Each of the two jaws on our rubbish grab turns on a shaft that also carries its fingers. Design that shaft; 24 a year.

Sizes run along the shaft from its middle:
- Two levers, bored 70.4, at 46 to either side. A cylinder, pinned 80 from the shaft's axis, turns the jaw through them with 1.7 kNm when it is shut and up to 2.5 kNm midway.
- Bearings at 260 to either side, running on sleeves that are also bored 70.4.
- Eight fingers of 25 mm round bar, all in one plane on one side, at ±204, ±306, ±408 and ±510. The middle is kept free for the cylinder.
- The whole jaw may be up to 1,200 wide. Both ends will be closed.

At worst a branch jams under one outermost finger, 770 from the axis, and takes the full torque. The grab is dipped in silty water all day.

The shaft carries torque, bends under the cylinder's push, and must hold the fingers' roots firmly. A tube does all three: drawn S355, 70 × 8, fits levers and sleeves as it comes, without turning. It is sawn to 1,088, which leaves 21 beyond the outermost fingers.

Each finger enters through a 25.4 hole in the front wall and reaches almost to the back wall. There a 14 mm hole lets it be plug-welded from behind. Held at both walls, some 60 apart, the root cannot rock on a single seam. Alone under the jammed branch, though, the finger itself gives way: its root would see 2.4 kNm, and a 25 mm bar of S355 bends for good at 0.9. That puts 15 kN on each seam, or 100 MPa on the plug weld, so the seams outlast the finger, which must then be straightened or replaced.

With the full 2.5 kNm on one side, the plain tube sees 57 MPa in torsion. Bending is worse: the cylinder pushes with 2.5 / 0.08 = 31 kN, half of it at each lever, 214 inside the bearings. That makes 3.3 kNm, or 154 MPa, between the levers, and the branch adds at most 0.5 kNm there. With the torsion it comes to some 200 MPa, against a yield point of 355. At a finger the two holes take about a fifth of the wall. The 8 mm wall leaves a wide reserve there, and gives the welds something to bite on.

Between ±204 there are no holes, so the tube is whole where the levers are welded.

CAD program (FreeCAD, mm):

```python
"""Jaw shaft. Drawn tube along y; the tines enter on +x and are plug-welded through the back."""

import FreeCAD as App
import Part
from FreeCAD import Vector

slip = 0.4  # play of a tube or bar in the cut hole that it is welded into
shaft_d = 70
shaft_wall = 8
shaft_l = 1088
tine_d = 25
tine_pitch = 102
tine_count = 11
tine_ys = [(k - tine_count // 2) * tine_pitch for k in range(tine_count)]
long_ys = [y for y in tine_ys if abs(y) > tine_pitch]
X = Vector(1, 0, 0)
Y = Vector(0, 1, 0)

plug_weld = 14

start = Vector(0, -shaft_l / 2, 0)
tube = Part.makeCylinder(shaft_d / 2, shaft_l, start, Y)
tube = tube.cut(Part.makeCylinder(shaft_d / 2 - shaft_wall, shaft_l, start, Y))

holes = []
for y in long_ys:
    holes.append(Part.makeCylinder((tine_d + slip) / 2, shaft_d, Vector(0, y, 0), X))
    holes.append(Part.makeCylinder(plug_weld / 2, shaft_d, Vector(-shaft_d, y, 0), X))

result = tube.cut(holes)
Part.show(result)
```
